- Protects a 14.5 mm cable bundle where it passes through a fast hollow shaft in a robot's forearm, and holds the bundle at the front end.
- Datum: the front face of the forearm's inner wall, z forward along the shaft.
- Wall: 19 mm bore from z = 0 to −4.5, two M3 threads at 13 mm either side of the axis. Other screw heads leave a 34.5 mm circle free.
- Hollow shaft: 19 mm bore, front end at z = −5, about 3,400 rpm. Its pulley ends at z = −66.5, with screw heads 3 mm beyond.
- A fixed cable guide begins at z = −82.
- The part turns with the forearm, ±190°. Cables may push its rear end sideways with about 20 N.
- A 3.6 mm cable tie must grip the bundle just ahead of the wall.
- 500 a year.

The bundle and the spinning shaft leave 2.25 mm of radius between them. I give the tube an 18 mm outside and a 16.5 mm bore. That is 0.5 mm to the shaft, 0.75 mm of wall and 1 mm round the cables.

About 75 mm of it stands free, so stiffness picks the material. With 20 N at the tip, aluminium bends about 0.03 mm. Acetal would bend over 0.6 mm there and about 0.5 mm at the pulley, which uses up the whole gap. I use 7075. The tip reaches z = −79.5, past the pulley's screws and 2.5 mm short of the guide.

A 33 mm collar, 2 mm thick, takes the two screws, and an 18.9 mm seat centres the tube in the wall. The cone behind that seat is short and ends at z = −4.5, where the wall's bore ends, so the full 0.5 mm holds from the shaft's front edge on. A cone from z = −4.5 to −7 would reach 2 mm into the spinning shaft and leave only 0.14 mm at that edge. Ahead of the collar I turn a short neck and mill most of it away. The tongue that remains, 8 mm long, lies along the bundle for the tie. Both mouths are eased. The front one's turned easing stays only on the tongue, as the milling takes the rest away: round the other three quarters, the bore would meet the collar's face in a sharp edge that can cut the cables. A chamfer mill takes 1 mm off that edge, and a file does the last 2 mm on each side of the tongue.

The model, in CadQuery:

```python
"""Forearm tube."""

import cadquery as cq

RUN = 0.1
CLEARANCE = 3.4  # for the M3 collar screws

# the hollow strain wave unit
OUT_Z = 20
IN_Z = 35.5
UNIT_BORE = 19

PULLEY_FACE = 10
J4_WEB = 6
TUBE_COLLAR = 2

# the cable tube: its two diameters, its reach past the pulley and above the web, and its upper mouth
BORE, SHANK = 16.5, 18
PAST, TOP = 13, 10
FLARE, TIP_FLARE = 1, 0.3
NECK_R, TONGUE_EDGE = 10, -6  # the tongue of the forearm's tube, to which the harness is tied

seat = (UNIT_BORE - RUN) / 2
tip = -(J4_WEB + OUT_Z + IN_Z + PULLEY_FACE / 2 + PAST)
shank, rim = SHANK / 2, UNIT_BORE / 2 + 7
bore = BORE / 2

# A cable tube as it is turned, as (radius, z). The cone behind its seat ends short of the spinning shaft.
tube_blank = (
    cq.Workplane("XZ")
    .polyline([
        (shank - 0.2, tip),
        (shank, tip + 0.2),
        (shank, 1.5 - J4_WEB),
        (seat, 2 - J4_WEB),
        (seat, 0),
        (rim, 0),
        (rim, TUBE_COLLAR),
        (NECK_R, TUBE_COLLAR),
        (NECK_R, TOP),
        # its bore from top to tip, with both mouths eased
        (bore + FLARE, TOP),
        (bore, TOP - FLARE),
        (bore, tip + TIP_FLARE),
        (bore + TIP_FLARE, tip),
    ])
    .close()
    .revolve(360, (0, 0), (0, 1))
)

# collar screws
tube_screws = (
    cq.Workplane("XY")
    .pushPoints([(0, UNIT_BORE / 2 + 3.5), (0, -UNIT_BORE / 2 - 3.5)])
    .circle(CLEARANCE / 2)
    .extrude(TUBE_COLLAR)
)

# all of the neck but a tongue
tongue = cq.Workplane("XY", origin=(TONGUE_EDGE, 0, TUBE_COLLAR)).box(
    20, 28, TOP - TUBE_COLLAR, centered=(False, True, False)
)

# What eases the bore's front edge where the neck is milled away. It stops at the tongue, whose root it would undercut.
mouth = bore + FLARE
tube_chamfer = (
    cq.Workplane("XZ")
    .polyline([(0, 0), (mouth - TUBE_COLLAR, 0), (mouth, TUBE_COLLAR), (0, TUBE_COLLAR)])
    .close()
    .revolve(360, (0, 0), (0, 1))
    .intersect(
        cq.Workplane("XY", origin=(TONGUE_EDGE, 0, 0)).box(20, 28, TOP, centered=(False, True, False))
    )
)

result = tube_blank.cut(tube_screws).cut(tongue).cut(tube_chamfer)
```
